One piece must be both last gear and output shaft of a sealed servo. Stall torque 3.43 N m, with 143 N sideways at the shaft's end; outdoors, wet above the seal.

Heights from the lower bearing's underside:
- Lower bearing, 0 to 3.5: its 13 mm outer ring turns with the gear, its inner ring stands still.
- Pinion at 11 mm centres, 1.75 to 6.75: 10 teeth, module 0.5, 20°, shift +0.4. Above it a wheel, 15.06 across.
- Upper bearing, 9.4 to 12.9: 6 mm bore.
- O-ring, 6 × 0.8, in a 7.2 mm gland up to 14.2.
- Arm: 25-tooth spline, 5.9 over tips, 5.3 at roots, to 19.3; M3 thread 6 deep.
- Potentiometer shaft from below, 2.5 mm, sprung flats 1.8 across, to 7.4.

Ratio 3.4; the room is 18 mm wide. 20,000 yearly.

The spline ends against a larger seal track, where a hob would run out. At 20,000 a year I mould the blank in 16MnCr5 with the spline on it, then tap, broach and hob it, case-harden it and grind the seats. Nickel protects spline and seal track.

- 34 teeth, shifted −0.4, are 17.6 mm across. The 4.2 mm face gives 404 / (4.2 × 0.5) = 192 MPa nominal.
- The lower bearing presses into the gear itself, in a 15 mm skirt, which saves height. It leaves 1.18 mm under the tooth roots.
- The collar is 6.6 mm, 0.17 mm from the wheel beside it.
- The journal is 5.99 mm and the seal track 5.96 mm, so the bearing slides over it.
- A 2.6 × 1.75 mm socket pinches the potentiometer's flats by 0.05 mm, without play. 4.5 mm of solid metal separates it from the thread's hole.
- Spline torsion: 16 × 3,430 × 5.3 / (π × (5.3⁴ − 3⁴)) = 131 MPa.

The part in build123d (millimetres):

```python
"""Output gear."""

import math
from build123d import *

BOTTOM_H, MIDDLE_H, COVER_H = 11, 16.5, 12.5
SCREW_HEAD = (4, 1.6)
HEAD_NOTCH_H = 0.9
LEAD_IN = 0.3
BOSS_H = 1.6
GEAR_ROOM_H = 8.6
STAGE_4 = (0.5, 10, 34)
PRESSURE_ANGLE, SHIFT, ROOT_R = 20, 0.4, 0.38  # pinions are shifted out, wheels in; shift and root radius in modules
BACKLASH = 0.01  # off each gear's teeth


def wheel_of(stage):
    return stage[0], stage[2], -SHIFT


def tip_d(gear):
    module, teeth, shift = gear
    return module * (teeth + 2 + 2 * shift)


def root_d(gear):
    return tip_d(gear) - 4.5 * gear[0]


LIGHT_PRESS = 0.01
CLOSE_FIT = 0.01
CLEARANCE = 0.1
SPLINE_TEETH, SPLINE_D, SPLINE_ROOT_D, SPLINE_L = 25, 5.9, 5.3, 4.8
SPLINE_LAND = 0.1  # flat on each tip and in each root
SPLINE_PROUD = 4.4
SHAFT_THREAD, SHAFT_THREAD_L, SHAFT_TAP_DRILL, SHAFT_DRILL_L, SHAFT_COUNTERSINK = 3, 6, 2.5, 7, 3.8
OUTPUT_T, COLLAR_D, COLLAR_R = 4.2, 6.6, 0.3
SKIRT_D, SKIRT_H = 15, 2.2  # holds the lower bearing below the last mesh
SEAL_TRACK_D = 5.96  # before plating, so that the bearing passes over it
DRIVE_SOCKET, DRIVE_SOCKET_H = (2.6, 1.75), 7.8  # springs the potentiometer's split end together by 0.05
BEARING = (6, 13, 3.5, 8.2)
BEARING_SEAT, JOURNAL = BEARING[1] - LIGHT_PRESS, BEARING[0] - CLOSE_FIT
RING_RELIEF_D, RING_RELIEF_H = 11, 0.2  # clears the inner ring
DECK_SUNK = 2.3
SHOULDER_H = 1.5
BASE_Z = SCREW_HEAD[1] - HEAD_NOTCH_H
LOWER_SEAM_Z = BASE_Z + BOTTOM_H
UPPER_SEAM_Z = LOWER_SEAM_Z + MIDDLE_H
WELL_H = MIDDLE_H - DECK_SUNK  # the floor under the gears, above the underside of the housing's middle part
WELL_Z = LOWER_SEAM_Z + WELL_H
CEILING_Z = UPPER_SEAM_Z + GEAR_ROOM_H
OUTPUT_Z = WELL_Z + SHOULDER_H
SHAFT_TOP_Z = UPPER_SEAM_Z + COVER_H + BOSS_H + SPLINE_PROUD
OUTPUT_L, COLLAR_H = SHAFT_TOP_Z - OUTPUT_Z, CEILING_Z - OUTPUT_Z - CLEARANCE
JOURNAL_TOP_H = COLLAR_H + CLEARANCE + BEARING[2]
UP = (Align.CENTER, Align.CENTER, Align.MIN)
DOWN = (Align.CENTER, Align.CENTER, Align.MAX)


def polar(radius, degrees):
    return radius * math.cos(math.radians(degrees)), radius * math.sin(math.radians(degrees))


def flank(gear, top_d=None, bottom_d=None):
    """Radius and half angle of a tooth's side, from the top of its root radius (or from bottom_d) to its tip."""
    module, teeth, shift = gear
    alpha, pitch_r = math.radians(PRESSURE_ANGLE), module * teeth / 2
    base_r, top_r = pitch_r * math.cos(alpha), (top_d or tip_d(gear)) / 2
    foot_r = bottom_d / 2 if bottom_d else root_d(gear) / 2 + ROOT_R * module
    thick = module * (math.pi / 2 + 2 * shift * math.tan(alpha)) - BACKLASH

    def half_angle(radius):
        roll = math.acos(min(base_r / radius, 1))
        return math.degrees(thick / (2 * pitch_r) + math.tan(alpha) - alpha - math.tan(roll) + roll)

    return [(r, half_angle(r)) for r in (foot_r + (top_r - foot_r) * k / 4 for k in range(5))]


def teeth_outline(gear, top_d=None, bottom_d=None, turn=0):
    """Involute teeth all round, the first centred on +x; their roots are rounded unless they are cut off at bottom_d."""
    side, step = flank(gear, top_d, bottom_d), 360 / gear[1]
    foot, top, blend = side[0], side[-1], 0 if bottom_d else ROOT_R * gear[0]
    root = foot[0] - blend, foot[1] + math.degrees(blend / foot[0])
    with BuildLine() as tooth:
        for hand in (-1, 1):
            Spline(*(polar(r, hand * half) for r, half in side))
            if blend:
                RadiusArc(*(polar(r, hand * half) for r, half in (foot, root)), hand * blend)
        ThreePointArc(*(polar(top[0], hand * top[1]) for hand in (-1, 0, 1)))
        ThreePointArc(*(polar(root[0], angle) for angle in (root[1], step / 2, step - root[1])))
    with BuildSketch() as outline:
        make_face([edge.rotate(Axis.Z, turn + k * step) for k in range(gear[1]) for edge in tooth.edges()])
    return outline.sketch


def spline_points(play=0):
    """Corners of the 25T serration."""
    tip_r, root_r, step = (SPLINE_D + play) / 2, (SPLINE_ROOT_D + play) / 2, 360 / SPLINE_TEETH
    land = math.degrees(SPLINE_LAND / 2 / tip_r)
    tooth = [(root_r, land - step / 2), (tip_r, -land), (tip_r, land), (root_r, step / 2 - land)]
    return [polar(r, k * step + a) for k in range(SPLINE_TEETH) for r, a in tooth]


relief_h = BEARING[2] + RING_RELIEF_H
with BuildPart() as gear:
    with BuildSketch(Plane.XY.offset(OUTPUT_L)):
        Polygon(*spline_points(), align=None)
    extrude(amount=-SPLINE_L)
    with Locations((0, 0, OUTPUT_L)):  # chamfer on the spline's end
        Cone(SPLINE_ROOT_D / 2 - SPLINE_LAND + SPLINE_L, SPLINE_ROOT_D / 2 - SPLINE_LAND, SPLINE_L, align=DOWN, mode=Mode.INTERSECT)
    Cylinder(SEAL_TRACK_D / 2, OUTPUT_L - SPLINE_L, align=UP)  # runs in the O-ring
    Cylinder(JOURNAL / 2, JOURNAL_TOP_H, align=UP)
    Cylinder(COLLAR_D / 2, COLLAR_H, align=UP)
    Cylinder(SKIRT_D / 2, SKIRT_H, align=UP)
    extrude(Pos(0, 0, SKIRT_H) * teeth_outline(wheel_of(STAGE_4)), OUTPUT_T)
    fillet(gear.faces().filter_by_position(Axis.Z, SKIRT_H + OUTPUT_T, SKIRT_H + OUTPUT_T)[0].inner_wires()[0].edges(), COLLAR_R)
    with Locations((0, 0, OUTPUT_L)):
        CounterSinkHole(SHAFT_THREAD / 2, SHAFT_COUNTERSINK / 2, SHAFT_THREAD_L, 90)
        Hole(SHAFT_TAP_DRILL / 2, SHAFT_DRILL_L)
    Cylinder(BEARING_SEAT / 2, BEARING[2], align=UP, mode=Mode.SUBTRACT)  # lower bearing seat
    chamfer(gear.faces().sort_by(Axis.Z)[0].inner_wires()[0].edges(), LEAD_IN)
    Cylinder(RING_RELIEF_D / 2, relief_h, align=UP, mode=Mode.SUBTRACT)
    Box(*DRIVE_SOCKET, DRIVE_SOCKET_H, align=UP, mode=Mode.SUBTRACT)
    chamfer(gear.faces().filter_by(Plane.XY).filter_by_position(Axis.Z, relief_h, relief_h)[0].inner_wires()[0].edges(), LEAD_IN)

result = gear.part
```
